- Gives an outdoor-grade control panel its 21 keys and seals their openings.
- Datum: front of a 1 mm steel cover, middle of the keypad. A 2 mm front plate lies on the cover; a circuit board lies 8 mm behind the datum.
- Key openings: 18 × 16 mm in the plate. Positions (x, y): five at x = −48 to 48 in steps of 24, y = 46; twelve at x = −48, −24, 0 and y = 23, 0, −23, −46; four at 18 mm left and right and 21 mm above and below (45, −11).
- Each has a switch behind it, 5.1 mm high.
- A 4.2 mm post joins cover and board at (17, 12); others stand at x = ±83.
- Pressed with wet or gloved fingers; one key must not work its neighbour.
- Washing, feed dust. 200 a year.

One sheet of rubber behind the cover seals 21 openings at once, where separate buttons would need 21 seals. Silicone stays soft in the cold and takes washing. It is pressed in a simple two-plate mould, which 200 a year can carry.

The mat is 156 × 120 and 7 mm deep, filling the space between cover and board. Its rim is bonded to the cover. Each key is 17 × 15, half a millimetre clear of its opening all round, and stands 1.5 mm above the front plate so that a glove finds it.

A key hangs on a web 0.8 thick and 2 mm wide. Around that a rib reaches down to the board, so pressing one key doesn't pull the next one down. Under each key a 5 mm plunger ends 0.1 mm above its switch: close enough to feel direct, without holding it pressed.

The hole for the middle post is 3.8 mm on a 4.2 mm post, so it stretches tight and seals there too.

The part in build123d (millimetres):

```python
"""Key mat. Bonded to the cover round its rim and stretched over the middle standoff, it seals the key holes.
Each key hangs on a thin web inside its own rib, which stands on the board, and has a plunger over its switch."""

from build123d import *

SKIN = 1
STANDOFF_HOLE = 4.2
FASCIA_T = 2
KEY_W, KEY_H, KEY_PITCH_X, KEY_PITCH_Z, KEY_TOP_Z = 17, 15, 24, 23, 782
CURSOR_X, CURSOR_Z, CURSOR_STEP = 45, 725, (18, 21)
KEYPAD_Z, KEYPAD_W, KEYPAD_H = 736, 148, 112
MAT_WEB, MAT_HINGE, MAT_RIB, PLUNGER_D, PLUNGER_GAP, SWITCH_H = 0.8, 2, 2, 5, 0.1, 5.1
PANEL_HOLES = (166, 52)
STANDOFF = 8
UNDER_TOP = (Align.CENTER, Align.CENTER, Align.MAX)


def lifted(places, height):
    return [place * Pos(0, 0, height) for place in places]


def pattern(x_step, y_step, columns, rows):
    return [Pos((i - (columns - 1) / 2) * x_step, (k - (rows - 1) / 2) * y_step) for i in range(columns) for k in range(rows)]


KEYS = [*[Pos(k * KEY_PITCH_X, KEY_TOP_Z - KEYPAD_Z) for k in range(-2, 3)],
        *[Pos(k * KEY_PITCH_X, KEY_TOP_Z - KEYPAD_Z - row * KEY_PITCH_Z) for row in range(1, 5) for k in range(-2, 1)],
        *[Pos(CURSOR_X + i * CURSOR_STEP[0], CURSOR_Z - KEYPAD_Z + k * CURSOR_STEP[1]) for i, k in ((0, 1), (-1, 0), (1, 0), (0, -1))]]
PANEL_POSTS = pattern(*PANEL_HOLES, 2, 3) + [Pos(17, 12)]

with BuildPart() as mat:
    with BuildSketch(Plane.XY.offset(-SKIN)):
        with Locations(*KEYS):
            RectangleRounded(KEY_W, KEY_H, 3.5)
    extrude(amount=SKIN + FASCIA_T + 1.5)
    with BuildSketch(Plane.XY.offset(-SKIN)):
        RectangleRounded(KEYPAD_W + 8, KEYPAD_H + 8, 6)
    extrude(amount=SKIN - STANDOFF)
    with BuildSketch(Plane.XY.offset(-SKIN - MAT_WEB)):
        RectangleRounded(KEYPAD_W + 2, KEYPAD_H + 2, 3)
        with Locations(*KEYS):
            Rectangle(KEY_W + 2 * (MAT_HINGE + MAT_RIB), KEY_H + 2 * (MAT_HINGE + MAT_RIB), mode=Mode.SUBTRACT)
            RectangleRounded(KEY_W + 2 * MAT_HINGE, KEY_H + 2 * MAT_HINGE, 3.5)
    extrude(amount=-STANDOFF, mode=Mode.SUBTRACT)
    with Locations(*lifted(KEYS, -SKIN)):
        Cylinder(PLUNGER_D / 2, STANDOFF - SKIN - SWITCH_H - PLUNGER_GAP, align=UNDER_TOP)
    with Locations(PANEL_POSTS[-1]):
        Hole(0.45 * STANDOFF_HOLE)

result = mat.part
```
